Oily steel bars slip in bare metal fingers. Design the lining for the gripping face of a robot's finger: two per gripper, 1,000 a year.

The face is 40 mm wide and 52 mm long; take the middle of its lower edge as datum. A 120° vee runs along its length, 23 mm wide at the mouth, with a flat floor 8 mm wide and 4.33 mm deep. Two 3 mm holes go through the finger 4 mm above the edge, 15.5 mm to each side.

The two fingers press with about 137 N each on upright bars of 35 to 40 mm. The heaviest bar the arm can lift weighs 3.5 kg, and the robot speeds up while holding it. The bar must sit in the middle every time, so the lining may give only a little. It has to be replaceable.

Grip on oil and accurate centring pull in opposite directions: soft rubber grips but lets the bar wander. I choose NBR at 80 Shore A, which resists oil and is hard for a rubber, in an even layer of 1.5 mm that follows the vee.

Bars of 35 to 40 mm touch the sloping sides 8.8 to 10 mm from the middle, inside the lining's slopes, which end at 11.1 mm. The vee raises the 137 N to 137 / cos 30° = 158 N on each pad. With friction of 0.3 on oil, two pads hold about 95 N, nearly three times the bar's 34 N, which leaves the rest for acceleration.

The pad is 50 mm long and as wide as the finger. It is moulded in one piece with two short pegs, tapering from 2.7 to 2.4 mm. They drop into the finger's holes and place the pad while its glue sets. A worn pad is peeled off and a new one glued on.

CAD program (OpenSCAD, mm):

```openscad
// Pad. A liner of oil-proof rubber, 80 Shore A, for the finger's vee; two pegs locate it.
// Drawn lying on its back: x runs up the finger from the middle of the face's lower edge, z out of the face.
// Pressed with 137 N each, the pair holds 95 N on an oily blank (friction 0.3) and 190 N on a dry one; the heaviest, 3.5 kg, weighs 34 N.

$fn = 96;
eps = 0.01;

FINGER_W = 40;
VEE_ANGLE = 120;  // centres blanks of 31 to 44
VEE_MOUTH = 23;
VEE_FLOOR = 8;
VEE_DEPTH = (VEE_MOUTH - VEE_FLOOR) / 2 / tan(VEE_ANGLE / 2);
PAD_L = 50;
PAD_T = 1.5;
PAD_PEG = 3;
PAD_PEG_Y = 15.5;
PAD_PEG_INSET = 4;

function reversed(points) = [for (i = [len(points) - 1 : -1 : 0]) points[i]];

// Across the finger's face, or a line that much above it: [y, height].
function vee_line(lift = 0, width = FINGER_W) =
    let (
        shift = lift * tan(45 - VEE_ANGLE / 4),
        half = [
            [VEE_FLOOR / 2 - shift, lift - VEE_DEPTH],
            [VEE_MOUTH / 2 - shift, lift],
            [width / 2, lift]
        ]
    )
    concat([for (p = reversed(half)) [-p[0], p[1]]], half);

// A tapered peg, hanging from z = 0 and rooted eps into the pad.
module peg() {
    rotate_extrude()
        polygon([
            [0, -PAD_T],
            [PAD_PEG / 2 - 0.3, -PAD_T],
            [PAD_PEG / 2 - 0.15, 0],
            [PAD_PEG / 2 - 0.15, eps],
            [0, eps]
        ]);
}

union() {
    rotate([90, 0, 90])
        linear_extrude(PAD_L)
            polygon(concat(vee_line(), reversed(vee_line(PAD_T))));
    for (y = [-PAD_PEG_Y, PAD_PEG_Y])
        translate([PAD_PEG_INSET, y, 0])
            peg();
}
```
